A swivel bearing needs a cover that also carries the ring encoder reading its angle. Heights are from the top face of the bearing housing, which is 84 mm across, has a 67.96 mm bore and three M4 threads on a 76 mm circle. A lock nut 58 mm across turns inside and rises to 6 mm; the kingpin's 40 mm thread ends at 8 mm, and a 35 mm tip goes on up through the encoder. The encoder's fixed ring is 86 mm across, centres on a 49.95 mm spigot 2 mm long and has holes for the same three screws. Its rotor runs with only 0.5 mm of radial gap. The cover works in a dusty factory hall, 120 a year.

With 0.5 mm between the encoder's rings, this is a centring piece first and a cover second. I turn it from 6061 bar. A 67.9 mm spigot, 2 mm deep, sits in the housing's bore, and a 50 mm bore takes the encoder. The play of both fits together can shift the ring by about 0.06 mm, a small part of its gap.

The cap is 11 mm high. Inside, a 62 mm bore goes up to 8.5 mm and leaves 2 mm round the turning nut and 2.5 mm over it. The 2.5 mm lip that remains above holds the encoder's spigot and closes the housing down to the ring.

Three 4.5 mm holes let the encoder's long screws pass through into the housing, so the cap needs no screws of its own. Its 86 mm outside matches the encoder.

The part in FreeCAD (millimetres):

```python
"""Dust cap. Its spigot sits in the housing's bore, and its own bore centres the encoder."""

import math
import FreeCAD as App
import Part
from FreeCAD import Vector

CLEAR = {3: 3.4, 4: 4.5, 5: 5.5, 6: 6.6, 8: 9, 12: 12.5, 16: 16.5}  # clearance holes
RUN = 0.1  # the spigot is so much smaller than the bearing's 68; in the housing's 67.96 bore that leaves a play of 0.06
KINGPIN_BEARING = (40, 68, 19)
HOUSING_D = 84
CAP_PCD = 76
CAP_H = 11
ENCODER_PILOT = (50, 2)


def ring(pcd, count, start=45):
    return [polar(pcd / 2, start + 360 * k / count) for k in range(count)]


def polar(r, degrees):
    return r * math.cos(math.radians(degrees)), r * math.sin(math.radians(degrees))


def turned(outside, inside, edge=0.5):
    """Half the section of a turned piece from steps (diameter, from, to), its outer edges chamfered."""
    corners = [Vector(d / 2, 0, z) for d, *ends in outside for z in ends] + [Vector(d / 2, 0, z) for d, *ends in inside for z in ends][::-1]
    points = []
    for a, b, c in zip(corners[-1:] + corners, corners, corners[1:] + corners[:1]):
        if (b - a).cross(c - b).y < 0 and min((b - a).Length, (c - b).Length) > 2.2 * edge:
            points += [b + (a - b).normalize() * edge, b + (c - b).normalize() * edge]
        else:
            points.append(b)
    return Part.Face(Part.makePolygon(points + points[:1]))


section = turned([(KINGPIN_BEARING[1] - RUN, -2, 0), (HOUSING_D + 2, 0, CAP_H)], [(62, -2, CAP_H - 2.5), (ENCODER_PILOT[0], CAP_H - 2.5, CAP_H)])
cap = section.revolve(Vector(0, 0, 0), Vector(0, 0, 1), 360)
holes = [Part.makeCylinder(CLEAR[4] / 2, CAP_H + 2, Vector(x, y, -1)) for x, y in ring(CAP_PCD, 3, 0)]
cap = cap.cut(holes)

result = cap
Part.show(result)
```
